- Two of these cross beams, one above the other, form the back of a loader grapple: 1,000 a year.
- Datum: mid-length, on the beam's axis.
- Both ends are closed by 12 mm plates, welded on, with inner faces at ±1055 mm.
- Along its length, plates 6 to 15 mm thick are welded on edge to its four faces, those at the rear outside the area that the loader's plate covers.
- The loader's flat mounting plate, in a pocket 1143 mm wide, bears on the rear faces of both beams, which lie in one plane. With the grapple flat on the ground, this plane leans 18° forward.
- Worst load: one clamped jaw twists the beam with 8.6 kNm. The plates also press on its faces edge-on.
- Outdoors, in mud and rain. The beam is welded, then painted.

Twist calls for a closed section, and the loader's plate calls for a flat rear face, so this is a square tube. I take 100 × 100 × 8 mm hot-finished S355. If one tube takes the whole 8.6 kNm, the shear stress is 8.6 kNm / (2 × 92² × 8 mm³) = 64 MPa.

That leaves most of the strength for bending and for the plates that press on the wall edge-on. The wall beside those plates is the place to watch in the proof load.

The tube is sawn square to 2110 mm and needs no other shaping, since the plates that meet it carry the notches. The end plates seal it, so a 5 mm hole in the underside at mid-length lets out gas during welding and drains water afterwards. While the grapple lies flat, the lean keeps up to half a litre in the front lower corner; the loader's tilt passes level in a second or two, and a 5 mm hole needs minutes to let this out. To drain the beam as it lies, the hole must move 35 mm forward, next to that corner.

CAD program (OpenSCAD, mm):

```openscad
// Back tube.

$fn = 96;

TUBE_WALL = 8;
VENT_D = 5;
WIDTH = 2134;
TINE_T = 12;
SPAN = WIDTH - 2 * TINE_T;
TUBE = 100;
TUBE_R = 12;

module rounded_square(size, r) {
    offset(r = r)
        offset(delta = -r)
            square(size, center = true);
}

module bore() {
    rounded_square(TUBE - 2 * TUBE_WALL, TUBE_R - TUBE_WALL);
}

module vent() {
    translate([0, 0, -TUBE])
        cylinder(h = TUBE, d = VENT_D);
}

module tube() {
    difference() {
        rotate([90, 0, 90])
            linear_extrude(height = SPAN, center = true)
                difference() {
                    rounded_square(TUBE, TUBE_R);
                    bore();
                }
        vent();  // vent and drain
    }
}

tube();
```
